Between the cover and the cheek of a robot's shoulder, a seal must keep dust out of the cable room. The cover's rim follows two arcs of 81 and 58 mm radius, the smaller centred 77 mm below the larger, joined by straight tangents; the rim is about 4 mm wide, and metal stops 7.5 mm across hold it 0.7 mm off the cheek. The stops surround M4 screws at (±45, 59), (±66, −32) and (±38, −111) mm from the larger arc's centre. The cover comes off for service, indoors, and 1,200 seals are needed a year.

The stops fix the gap at 0.7 mm, so the seal has to be soft and a little thicker. I take 1 mm foam sheet, squeezed by 30%. The screws then clamp metal on metal, and their tension doesn't depend on the foam.

It is a flat frame cut with a steel-rule die. The frame is 4 mm wide, like the rim, and its outline lies 0.3 mm inside the rim's edge so that the foam doesn't show.

At each screw an eye of 7.7 mm clears the 7.5 mm stop. A 2 mm band runs round the eye and joins the frame, so the seal is one piece that hangs on the screws while the cover is fitted.

CAD program (CadQuery, mm):

```python
"""Shoulder gasket. The origin lies 350 mm below the larger arc's centre, and y points up."""

from math import asin, atan2, cos, degrees, hypot, radians, sin
import cadquery as cq

LEFT, RIGHT = 1, -1
SIDES = (LEFT, RIGHT)


def polar(radius, angle, centre=(0, 0)):
    return centre[0] + radius * cos(radians(angle)), centre[1] + radius * sin(radians(angle))


def mirrored(*points):
    """Each point, and its twin on the other side of the first coordinate's zero."""
    return [(side * a, b) for a, b in points for side in SIDES]


SHOULDER_HEIGHT = 350
GASKET = 1
GASKET_WIDTH = 4
GASKET_STOP = {3: 5.6, 4: 7.5}  # the ring of metal round a cover screw that bears on the housing
CHEEK_HEAD, CHEEK_TAIL = ((0, SHOULDER_HEIGHT), 82), ((0, 273), 59)
SHOULDER_COVER_SCREWS = mirrored((45, 409), (66, 318), (38, 239))


def pear(head, tail, inset=0):
    """Two circles, each (centre, radius), and their common tangents."""
    (a, ra), (b, rb) = head, tail
    ra, rb = ra - inset, rb - inset
    along = degrees(atan2(b[1] - a[1], b[0] - a[0]))
    spread = 90 - degrees(asin((ra - rb) / hypot(b[0] - a[0], b[1] - a[1])))
    return (
        cq.Workplane("XY")
        .moveTo(*polar(ra, along + spread, a))
        .threePointArc(polar(ra, along + 180, a), polar(ra, along - spread, a))
        .lineTo(*polar(rb, along - spread, b))
        .threePointArc(polar(rb, along, b), polar(rb, along + spread, b))
        .close()
    )


def outward(point, head, tail):
    """The angle of the shortest way from a point out to the rim of an upright pear."""
    (a, ra), (b, rb) = head, tail
    x, y = point
    from_head = degrees(atan2(y - a[1], abs(x)))
    from_tail = degrees(atan2(y - b[1], abs(x)))
    tangent = -degrees(asin((ra - rb) / (a[1] - b[1])))
    angle = max(from_head, min(from_tail, tangent))
    return angle if x > 0 else 180 - angle


def gasket(head, tail, inset, screws, thread):
    """A foam frame inside the rim, with an eye round each of the cover's stops."""
    eye, web = GASKET_STOP[thread] / 2 + 0.1, thread / 2
    rim = pear(head, tail, inset).extrude(GASKET)
    part = rim.cut(pear(head, tail, inset + GASKET_WIDTH).extrude(GASKET))
    for screw in screws:
        # runs past the rim, which then trims it
        end = polar(2 * (eye + web), outward(screw, head, tail), screw)
        lug = pear((screw, eye + web), (end, eye + web)).extrude(GASKET)
        part = part.union(lug.intersect(rim))
    return part.cut(cq.Workplane("XY").pushPoints(screws).circle(eye).extrude(GASKET))


result = gasket(CHEEK_HEAD, CHEEK_TAIL, 1.3, SHOULDER_COVER_SCREWS, 4)
```
